Between a battery's plates and each of its terminals stands one conductor, a million a year in all. It rises from the top of a cast plate connector, which is formed round its foot, to the top of the terminal post, 64.75 mm higher, where the two are fused together. It carries 750 A for 30 seconds at no more than 6 A/mm². The terminal is bored to suit, with 0.15 mm of play all round; the slimmer of the two posts is 16.0 mm across at its top and must keep a wall of at least 1.2 mm there. The plant may not use lead, and the first units stay dry.

Two limits settle the diameter. The current asks for 750 / 6 = 125 mm², or 12.6 mm across. The slim post allows 16.0 − 2 × 1.2 − 2 × 0.15 = 13.3 mm. A 13 mm round has 133 mm² and leaves a wall of about 1.35 mm.

With no lead allowed, it is zinc. A plain cylinder needs no mould, and a solid this thick tends to cast with a hollow core, so it is sawn from rod to 64.75 mm and tumbled to take off the burrs. It has no head, groove or flat: its foot is held by the metal cast round it and its top by fusion, and either end can go up.

Zinc serves only in units that stay dry. Battery acid dissolves it and gives off hydrogen, which can explode, so no unit with this post may ever be filled. Once the cover is on, nobody can see what the post is made of. The cover's designer is therefore asked to have every zinc unit hot-stamped on top, beside the vent caps, in letters at least 6 mm high: "ZINC INSIDE - NEVER FILL WITH ACID".

Units that are to be filled need the post and every other zinc part of the battery, plate grids included, in lead alloy. This plant may not use it, so that stays open: the project's lead engineer must decide whether a plant that may use lead makes them. Until then every unit stays dry. The 13 mm diameter can stay in either metal, and the model below with it.

The part in OpenSCAD (millimetres):

```openscad
// Inner post. In zinc it is only for units that are never filled with acid.

$fn = 96;

REST_Z = 20;
COVER_TOP = 199.5;
POST_H = 17;
COLLAR_H = 7.5;
POST_TOP = COLLAR_H + POST_H;
ROD_D = 13;
PLATE_H = 125;
LUG_H = 12;
LUG_IN = 4;
SEP_WEB = 0.25;
PLATE_Z = REST_Z + SEP_WEB;  // underside of the positive plates, which stand on the separator's thin web
STRAP_T = 6;
STRAP_Z = PLATE_Z + PLATE_H + LUG_H - LUG_IN;
ROD_L = COVER_TOP + POST_TOP - STRAP_Z - STRAP_T;

module post() {
    cylinder(d = ROD_D, h = ROD_L);
}

post();
```
